A servo motor's stator is a 56 mm stack of these sheets, whose edges are also the motor's outside. All positions are from the axis, in mm.

- Rotor: 41 diameter, eight poles, up to 4,500 rpm, so the flux alternates at up to 300 Hz.
- Winding: twelve coils, one to a tooth, 34 turns each of wire 0.61 over its enamel. They are wound in place by a needle that needs a free lane of 2. Insulation in the slots is 0.5 thick.
- Brackets at both ends: 76 square. At each corner an 8.5 mm screw head, centred 45 from the axis on the diagonal, must pass along the stack.
- Four M4 tie bolts at (±32.8, ±19.8); two 5 mm spring pins at (19.6, 32.6) and (−19.6, −32.6).
- 2.24 million sheets a year.

With flux at up to 300 Hz the iron must be thin sheet: M400-50A, 0.5 mm thick, pierced and blanked in a progressive die.

A bore of 42 leaves 0.5 mm round the rotor. The tooth pitch there is π × 42 / 12 = 11 mm and the teeth are 5 wide, so they concentrate the flux 2.2 times; 0.75 T in the gap would make 1.65 T in a tooth. Each slot has about 73 mm². Its 68 wires take 25 mm², counted as squares, which leaves room for liner and needle. The mouth is 2.5 wide to let the needle in.

Corner walls 25 from the axis, joined by a 45 degree facet, clear the screw heads by 2.6. Behind the slots 6.6 mm of iron remains at the facets, and 5.4 at the tightest place, beside a pin hole.

A small groove in one wall of each relief lines up along the stack. A sheet laid upside down breaks that line.

The part in FreeCAD (millimetres):

```python
"""Stator lamination."""

import math

import FreeCAD as App
import Part
from FreeCAD import Vector

HALF = 38  # half the frame size
RELIEF_AT, RELIEF_FACET, CREASE_R, EDGE_R = 25, 4, 0.8, 1.5  # corner reliefs, which leave room for the mounting screws: two walls and a 45 degree facet
TIE_HOLES = [(sx * 32.8, sy * 19.8) for sx, sy in ((1, 1), (-1, 1), (-1, -1), (1, -1))]
HOUSING_HOLES = [(sx * 19.6, sy * 32.6) for sx, sy in ((1, 1), (-1, 1), (-1, -1), (1, -1))]
PIN_HOLES = HOUSING_HOLES[::2]
PIN_D = 5
CLEAR = {2: 2.2, 2.5: 2.7, 3: 3.4, 4: 4.5}
SHEET_T = 0.5
TEETH, STATOR_BORE, TOOTH_W = 12, 42, 5
TOOTH_TIP, SLOT_FLOOR, SLOT_MOUTH, SLOT_R = 22.5, 30.5, 2.5, 0.8  # measured along a tooth
MARK_AT, MARK_W, MARK_DEPTH = 32, 2, 0.6  # stacking groove in the wall of each relief


def slope(angle):
    return math.tan(math.radians(angle))


def polar(radius, angle):
    return radius * math.cos(math.radians(angle)), radius * math.sin(math.radians(angle))


def turned(point, angle):
    """A corner (x, y) or (x, y, radius), turned about the origin."""
    c, s = polar(1, angle)
    return (point[0] * c - point[1] * s, point[0] * s + point[1] * c, *point[2:])


def figure(corners):
    """A closed face through corners (x, y); a third number rounds that corner."""
    points = [Vector(c[0], c[1], 0) for c in corners]
    bends = []
    for i, corner in enumerate(corners):
        point = points[i]
        if len(corner) == 2:
            bends.append([point])
            continue
        radius = corner[2]
        back = (points[i - 1] - point).normalize()
        ahead = (points[(i + 1) % len(points)] - point).normalize()
        half = back.getAngle(ahead) / 2
        reach = radius / math.tan(half)
        middle = (back + ahead).normalize() * (radius / math.sin(half) - radius)
        bends.append([point + back * reach, point + middle, point + ahead * reach])
    edges = []
    for i, bend in enumerate(bends):
        edges.append(Part.LineSegment(bends[i - 1][-1], bend[0]).toShape())
        if len(bend) == 3:
            edges.append(Part.Arc(*bend).toShape())
    return Part.Face(Part.Wire(edges))


def frame_corners():
    """The square with its four relieved corners and their stacking grooves."""
    wall = RELIEF_AT
    facet = wall + RELIEF_FACET
    centre = MARK_AT + MARK_W / 2
    corner = [
        (HALF, wall, EDGE_R),
        (facet, wall, CREASE_R),
        (wall, facet, CREASE_R),
        (wall, centre - MARK_W / 2),
        (wall - MARK_DEPTH, centre, SLOT_R),
        (wall, centre + MARK_W / 2),
        (wall, HALF, EDGE_R),
    ]
    return [turned(c, 90 * k) for k in range(4) for c in corner]


def slot_corners():
    """One half of a slot that lies on +x: the corner under the tooth's tip, the corner at its root, and the middle of the floor."""
    half = 180 / TEETH
    side = [turned((u, TOOTH_W / 2, SLOT_R), -half) for u in (TOOTH_TIP, SLOT_FLOOR)]
    return [*side, (SLOT_FLOOR / math.cos(math.radians(half)), 0, SLOT_R)]


def mirrored(corners):
    """A half outline that ends on the x axis, made whole."""
    return corners + [(c[0], -c[1], *c[2:]) for c in corners[-2::-1]]


def slot_outline():
    """A slot with its mouth, which runs on into the bore."""
    half = 180 / TEETH
    lip = TOOTH_TIP / math.cos(math.radians(half)) - SLOT_MOUTH / 2 * slope(half)
    return mirrored([(STATOR_BORE / 2 - 1, -SLOT_MOUTH / 2), (lip, -SLOT_MOUTH / 2), *slot_corners()])


def stator_opening():
    """The bore with its twelve slots."""
    origin, axis = Vector(0, 0, 0), Vector(0, 0, 1)
    half = 180 / TEETH
    # the bore's seam lies in a slot mouth, clear of the teeth
    bore = Part.makeCylinder(STATOR_BORE / 2, SHEET_T).rotated(origin, axis, half)
    slot = figure(slot_outline()).extrude(Vector(0, 0, SHEET_T))
    return [bore] + [slot.rotated(origin, axis, half + k * 360 / TEETH) for k in range(TEETH)]


sheet = figure(frame_corners()).extrude(Vector(0, 0, SHEET_T))
holes = [Part.makeCylinder(CLEAR[4] / 2, SHEET_T, Vector(x, y, 0)) for x, y in TIE_HOLES]
holes += [Part.makeCylinder(PIN_D / 2, SHEET_T, Vector(x, y, 0)) for x, y in PIN_HOLES]
sheet = sheet.cut(stator_opening() + holes)

result = sheet.removeSplitter()
Part.show(result)
```
